We need a wall between the bowl and the warm pump bay of a benchtop centrifuge. It must also stop the bowl's deck from swaying sideways: one missing tube makes a force of about 7 N rotating at 23.3 Hz. Datum: rotor axis, z = 0 on the chassis, points (x,y) in mm, rear +y.

- Deck: underside z = 158, rear edge y = 155, M3 screws from above at (±120,146).
- Pump cover: M3 screws from above at (±110,170), through a housing tongue, underside also z = 158.
- Chassis: M4 at (±150,170).
- The main board passes below, x −15 to 135; keep it free up to z = 55 for parts and leads.
- A 14 mm hose passes at x = −117, z = 34.
- Room for the wall: x ±160.5, as the pump cover's lower edge comes down past it, y 160 to 200.

Nuts cannot be held from below. Quantity: 2,000 a year.

A flat sheet is stiff in its own plane, so a thin wall across the machine can brace the deck and part the two bays at once. I use 1.5 mm galvanised steel, laser-cut and folded, 320 mm wide at y = 178.

The top folds forward into a flange 264 mm wide that reaches 17 mm under the deck. It has 4.2 mm holes for pressed-in M3 nuts, two for the deck and two for the pump cover, because nobody can hold a nut there. Two feet, 20 mm wide, fold forward onto the chassis.

An arch 196 mm wide and up to z = 60 spans the main board and its leads. A 22 mm slot leaves 4 mm round the hose. Both openings start at the lower edge, so the wall can be lowered over board and hose.

I estimate the deck's sway above 80 Hz, against 23.3 of running; that is to be tested.

The part in OpenSCAD (millimetres):

```openscad
// Bulkhead. A shear wall from the deck's underside to the chassis, which keeps the deck's sway far above the rotor's speed, and parts the chamber from the warm pump bay.
// The origin is on the rotor's axis, 38 below the chassis: z here is the brief's z plus 38.

$fn = 96;
eps = 0.01;

belt_z = 38;
top_z = 202;
wall = 3;
housing_rear = 160.5;
deck_t = 3;
deck_half = 160;
deck_rear = 155;
deck_z = top_z - wall;
bulkhead_t = 1.5;
bulkhead_y = 178;
bulkhead_bolts = [[-120, 146], [120, 146]];
bulkhead_feet = [[-150, 170], [150, 170]];
cover_screws = [[-110, 170], [110, 170]];
port_angle = 128;
vacuum_hose_d = 14;
suction_z = 72;
valve_x = 190 * cos(port_angle);
board_at = [60, 175];
board_size = [150, 100];

t = bulkhead_t;
top = deck_z - deck_t;
low = belt_z + 5;
foot_w = 20;
back = bulkhead_y + t;

function arc(c, r, a0, a1, n = 24) =
    [for (i = [0:n]) let (a = a0 + (a1 - a0) * i / n) c + r * [cos(a), sin(a)]];

// The section of a bent sheet, its outer corner at the origin and its legs along +x and +y; the inside radius is one thickness.
module bent(a, b, t) {
    c = [2 * t, 2 * t];
    polygon(concat(
        [[a, 0], [a, t]],
        arc(c, t, 270, 180),
        [[t, b], [0, b]],
        arc(c, 2 * t, 180, 270)
    ));
}

module sheet() {
    translate([-deck_half, bulkhead_y, low])
        cube([2 * deck_half, t, top - 3 * t - low]);

    // top flange
    translate([0, back, top])
        rotate([90, 0, 90])
            linear_extrude(2 * (bulkhead_bolts[1][0] + 12), center = true)
                rotate(180)
                    bent(back - (deck_rear - 17), top - low, t);

    // feet
    for (at = bulkhead_feet)
        translate([at[0], back, belt_z])
            rotate([90, 0, 90])
                linear_extrude(foot_w, center = true)
                    mirror([1, 0])
                        bent(back - (housing_rear + 2), low + 10 - belt_z, t);
}

// arches over the main board and the pump hose
module arches() {
    translate([0, back + eps, 0])
        rotate([90, 0, 0])
            linear_extrude(t + 2 * eps) {
                translate([board_at[0] - 18, low])
                    offset(r = 10)
                        square([board_size[0] + 46 - 20, 110 - 20], center = true);
                hull()
                    for (s = [-1, 1])
                        translate([valve_x, low + s * (suction_z - low)])
                            circle(d = vacuum_hose_d + 8);
            }
}

difference() {
    sheet();
    arches();
    for (at = concat(bulkhead_bolts, cover_screws))
        translate([at[0], at[1], top - t - eps])
            cylinder(d = 4.2, h = t + 2 * eps);
    for (at = bulkhead_feet)
        translate([at[0], at[1], belt_z - eps])
            cylinder(d = 4.5, h = t + 2 * eps);
}
```
